This panel closes the left side, seen from the rear, of a benchtop incubator shaker and joins its roof, floor and walls. Measure y forward from the cabinet's rear face and z up from the bench.

- Roof top: z 546. Roof, floor, front and back walls bring 17 mm flanges against the inner face.
- A lid shuts along the line (y 265, z 546), (420, 249), (715, 189), on foam 11 mm wide.
- Rear cover: three M4 screws, 8 mm in from the outer face, at z 47, 264 and 481.
- Base: M5 screws at (30, 64) and (694, 64).
- Mains inlet: body 48 × 28 mm at (50, 254), M4 screws 20 mm above and below.
- M4 earth stud at (70, 290), on a bare patch of the inner face.
- A lid spring's pivot, with a 25 mm foot welded to the inner face, at (520, 196). It takes 50 N, 19 mm inboard.
- Indoor use, wiped down; 400 a year.

The panel has to be wall, seal seat and spring anchor at once, so I fold all three from one sheet: 1.9 mm DC01, laser-cut, bent, spot-welded to its neighbours and powder-coated. The earth stud and its seat on the inner face are masked, since paint there would spoil the earth bond. The spring's pivot is welded on before coating and its pin is masked too: about 0.07 mm of paint a side would take up nearly all of the 0.15 mm play in the spring's eye. At 400 a year this needs no press tool.

The edge under the lid turns inward as a 12 mm rim, which seats the 11 mm foam. Only 8.2 mm of the rim is flat, so the foam's outer 3 mm or so lies over the bend. It follows both straight lines, and each length stops short of the knee so that the two folds don't collide. Left open, that would be a hole of about 10 × 4 mm at the knee, where the chamber would leak. The folds also stop 5.5 mm short at the roof and at the front wall, which would leave about 5 × 4 mm open at each. So all three gaps are filled with silicone, level with the rim and over its full 12 mm width, with tape underneath until it sets. This is done after coating, since paint won't hold on silicone. The foam has to lie across the gaps, but its strips stop short of both ends of their lines, the upper by 4 mm and the lower by 2.5 mm. I ask the foam's designer to lengthen them from 327 and 296 mm to 335 and 301 mm, and to mitre them at 25° where they meet at the knee. Their glue hardly holds on silicone, but it holds on the steel beside each gap. The fold also stiffens the sheet about 33 mm above the spring's pivot, where 50 N at 19 mm gives 0.95 N m.

At the rear, a 15 mm flange turns inward for the cover. Its 5.4 mm holes take self-clinching M4 nuts, since 1.9 mm of sheet is thin for a thread. These holes lie only 1.5 mm from the bend, which would pull them out of round, so the laser cuts 3 mm pilots and they are drilled to 5.4 mm after folding. The inlet's cut-out is 48.6 × 28.6 mm, 0.3 mm clear on each side. The base screws get 5.5 mm holes.

The part in FreeCAD (millimetres):

```python
"""Side panel left."""

import FreeCAD as App
import Part
from FreeCAD import Vector
from math import sqrt

PANEL_T = 1.9
BEND = 2 * PANEL_T
HALF_W, TOP, SKIRT, FRONT = 275, 546, 38, 715
INSIDE = HALF_W - PANEL_T
RIM = [(265, TOP), (420, 249), (FRONT, 189)]  # the edge that the lid shuts on: tower, knee, front
RIM_W, REAR_FLANGE, LAP = 12, 15, 17
SIDE_SCREWS = [(30, 64), (694, 64)]
INLET_AT = (50, 254)
INLET_BODY = (48, 28)
INLET_EARS = 20
INLET_SCREWS = [(INLET_AT[0], INLET_AT[1] + s * INLET_EARS) for s in (-1, 1)]
NUT_HOLE = 5.4
STUD_HOLE = 4
SIDE_EARTH = (70, 290)
SIDE_SCREW_X = 267
SIDE_SCREW_Z = (47, 264, 481)


def left_of(a, b):
    """The unit vector to the left of the side-view line a to b."""
    d = (b - a).normalize()
    return Vector(0, -d.z, d.y)


def beside(points, gap):
    """The side-view line that runs gap to the left of points."""
    left = [left_of(a, b) for a, b in zip(points, points[1:])]
    return [q + (m + n) * (gap / (1 + m.dot(n))) for q, m, n in zip(points, left[:1] + left, left + left[-1:])]


def bent(start, corner, end, run):
    """Sheet with a square bend: its outside goes start, corner, end, and it is extruded along run."""
    u = (start - corner).normalize()
    v = (end - corner).normalize()
    center = corner + (u + v) * BEND
    outer = [corner + u * BEND, center - (u + v) * (BEND * sqrt(0.5)), corner + v * BEND]
    inner = [center - u * BEND + u * PANEL_T - u * 0 if False else corner + u * PANEL_T + v * BEND,
             center - (u + v) * (PANEL_T * sqrt(0.5)),
             corner + u * BEND + v * PANEL_T]
    end_in, start_in = end + u * PANEL_T, start + v * PANEL_T
    profile = Part.Wire([
        Part.LineSegment(start, outer[0]).toShape(),
        Part.Arc(*outer).toShape(),
        Part.LineSegment(outer[2], end).toShape(),
        Part.LineSegment(end, end_in).toShape(),
        Part.LineSegment(end_in, inner[0]).toShape(),
        Part.Arc(*inner).toShape(),
        Part.LineSegment(inner[2], start_in).toShape(),
        Part.LineSegment(start_in, start).toShape(),
    ])
    return Part.Face(profile).extrude(run)


def holes(shape, points, axis, d, depth):
    """Cuts holes along axis that reach depth to both sides of points."""
    return shape.cut([Part.makeCylinder(d / 2, 2 * depth, p - axis * depth, axis) for p in points])


def make_side_panel_right():
    edge = beside([Vector(INSIDE, y, z) for y, z in RIM], -BEND)
    tower = edge[0] + (edge[0] - edge[1]) * ((TOP - edge[0].z) / (edge[0].z - edge[1].z))
    corners = [Vector(INSIDE, BEND, SKIRT), Vector(INSIDE, edge[2].y, SKIRT), edge[2], edge[1], tower,
               Vector(INSIDE, BEND, TOP)]
    panel = Part.Face(Part.makePolygon(corners + corners[:1])).extrude(Vector(PANEL_T, 0, 0))
    flanges = [bent(Vector(HALF_W - REAR_FLANGE, 0, SKIRT), Vector(HALF_W, 0, SKIRT), Vector(HALF_W, LAP, SKIRT),
                    Vector(0, 0, TOP - SKIRT))]
    rim = [Vector(HALF_W, y, z) for y, z in RIM]
    for a, b in zip(rim, rim[1:]):  # silicone fills the gaps at the folds' ends after coating
        d = (b - a).normalize()
        corner = a + d * (11 / 2)
        flanges.append(bent(corner - left_of(a, b) * (2 * BEND), corner, corner - Vector(RIM_W, 0, 0),
                            d * ((b - a).Length - 11)))
    panel = panel.multiFuse(flanges).removeSplitter()
    panel = holes(panel, [Vector(HALF_W, y, z) for y, z in SIDE_SCREWS], Vector(1, 0, 0), 5.5, PANEL_T)
    return holes(panel, [Vector(SIDE_SCREW_X, 0, z) for z in SIDE_SCREW_Z], Vector(0, 1, 0), NUT_HOLE, PANEL_T)


right = make_side_panel_right()
left = right.mirror(Vector(0, 0, 0), Vector(1, 0, 0))
inlet_w, inlet_h = INLET_BODY[0] + 0.6, INLET_BODY[1] + 0.6
left = left.cut(Part.makeBox(PANEL_T, inlet_w, inlet_h,
                             Vector(-HALF_W, INLET_AT[0] - inlet_w / 2, INLET_AT[1] - inlet_h / 2)))
left = holes(left, [Vector(-HALF_W, y, z) for y, z in INLET_SCREWS], Vector(1, 0, 0), 4.5, PANEL_T)
left = holes(left, [Vector(-HALF_W, *SIDE_EARTH)], Vector(1, 0, 0), STUD_HOLE, PANEL_T)

result = left
Part.show(result)
```
